The lower front of a mobile robot needs a removable cover from 52 to 170 mm above the floor, which also forms the floor and back wall of a scanner groove 78 mm deep. Corner covers begin 213.5 mm to each side of the middle. The frame's face lies 81 mm behind the cover's face, with M5 threads 196 mm high at the middle and 165 mm to each side; an upper cover laps over the same screws, and a rail runs 22 mm behind the face at the bottom. The rail's top is 55 mm above the floor, but only 48 mm within 169 mm to each side of the middle. Two cameras, 90 x 25 mm, look out 130 mm left and right of the middle, and a charging block of 88 x 46 mm reaches almost to the face between them, all centred 98 mm high. Three hundred robots are built a year.

I fold the cover from one sheet of 1.5 mm DC01, 421 mm long, which leaves a 3 mm seam at each end. The section goes from the groove's back wall, over its floor, down the face and back in at the bottom. These bends stiffen the thin sheet along its whole length, so it needs no ribs.

The back wall lies flat on the frame and reaches up to 216 mm. The upper cover laps over it, and three screws hold both. Their holes are 6.6 mm for M5, because the errors of the bends between face and holes add up. The bottom return is 21.5 mm deep, so a push closes 0.5 mm of play and then the rail supports the face over the last 41.5 mm at each end. Over the 338 mm between, the rail is too low to meet the cover, and the return carries the push to both ends as a beam.

Three equal openings, 92 x 50 mm with 6 mm corners, serve the cameras and the charging block. The block has 2 mm of air all round. Strips of 38 mm remain between the openings. The sheet is laser-cut flat, bent and powder coated.

CAD program (CadQuery, mm):

```python
"""Lower front panel."""

import cadquery as cq

BODY_L = 1380
COVER_Z0 = 52
GROOVE_Z0, GROOVE_Z1 = 170, 222  # the groove that the lidar beams run in
GROOVE_Z = (GROOVE_Z0 + GROOVE_Z1) / 2
GROOVE_Y = 612
SEAM_X, SEAM = 212, 3
END_DEPTH = BODY_L / 2 - GROOVE_Y
PANEL_T = 1.5
LAP = 20
LAP_T = 2 * PANEL_T
COVER_HOLE, COVER_PLAY = 6.6, 0.5  # for M5 across several bends; play before a pushed cover meets the rail
FRONT_SCREW_X = (-165, 0, 165)
RAIL_INSET = 22
STATIONS = (-130, 0, 130)
SHELF_Z = (62, 232)
EYE_H = 36
WINDOW_W = 92
WINDOW_H = 50


def bends(*points):
    """Selects the edges along the panel that pass through the given (y, z) points."""
    selector = cq.selectors.NearestToPointSelector((0, *points[0]))
    for point in points[1:]:
        selector = selector + cq.selectors.NearestToPointSelector((0, *point))
    return selector


# A panel across its length: the face lies at y = 0, the groove's back wall at depth, where the upper panel laps the lower.
back = END_DEPTH + PANEL_T
lip = RAIL_INSET - COVER_PLAY
half_length = SEAM_X - SEAM / 2

panel = (
    cq.Workplane("YZ", origin=(-half_length, 0, 0))
    .polyline([
        (back, GROOVE_Z + LAP),
        (back, GROOVE_Z0),
        (0, GROOVE_Z0),
        (0, COVER_Z0),
        (lip, COVER_Z0),
        (lip, COVER_Z0 + PANEL_T),
        (PANEL_T, COVER_Z0 + PANEL_T),
        (PANEL_T, GROOVE_Z0 - PANEL_T),
        (back + PANEL_T, GROOVE_Z0 - PANEL_T),
        (back + PANEL_T, GROOVE_Z + LAP),
    ])
    .close()
    .extrude(2 * half_length)
)

# The inside radius is one thickness.
panel = panel.edges(
    bends((back, GROOVE_Z0), (PANEL_T, GROOVE_Z0 - PANEL_T), (PANEL_T, COVER_Z0 + PANEL_T))
).fillet(PANEL_T)
panel = panel.edges(
    bends((back + PANEL_T, GROOVE_Z0 - PANEL_T), (0, GROOVE_Z0), (0, COVER_Z0))
).fillet(2 * PANEL_T)

screw_holes = (
    cq.Workplane("XZ", origin=(0, END_DEPTH + LAP_T, 0))
    .pushPoints([(x, GROOVE_Z) for x in FRONT_SCREW_X])
    .circle(COVER_HOLE / 2)
    .extrude(LAP_T)
)

windows = (
    cq.Workplane("XZ", origin=(0, PANEL_T, 0))
    .pushPoints([(x, SHELF_Z[0] + EYE_H) for x in STATIONS])
    .rect(WINDOW_W, WINDOW_H)
    .extrude(PANEL_T)
    .edges("|Y")
    .fillet(6)
)

result = panel.cut(screw_holes).cut(windows)
```
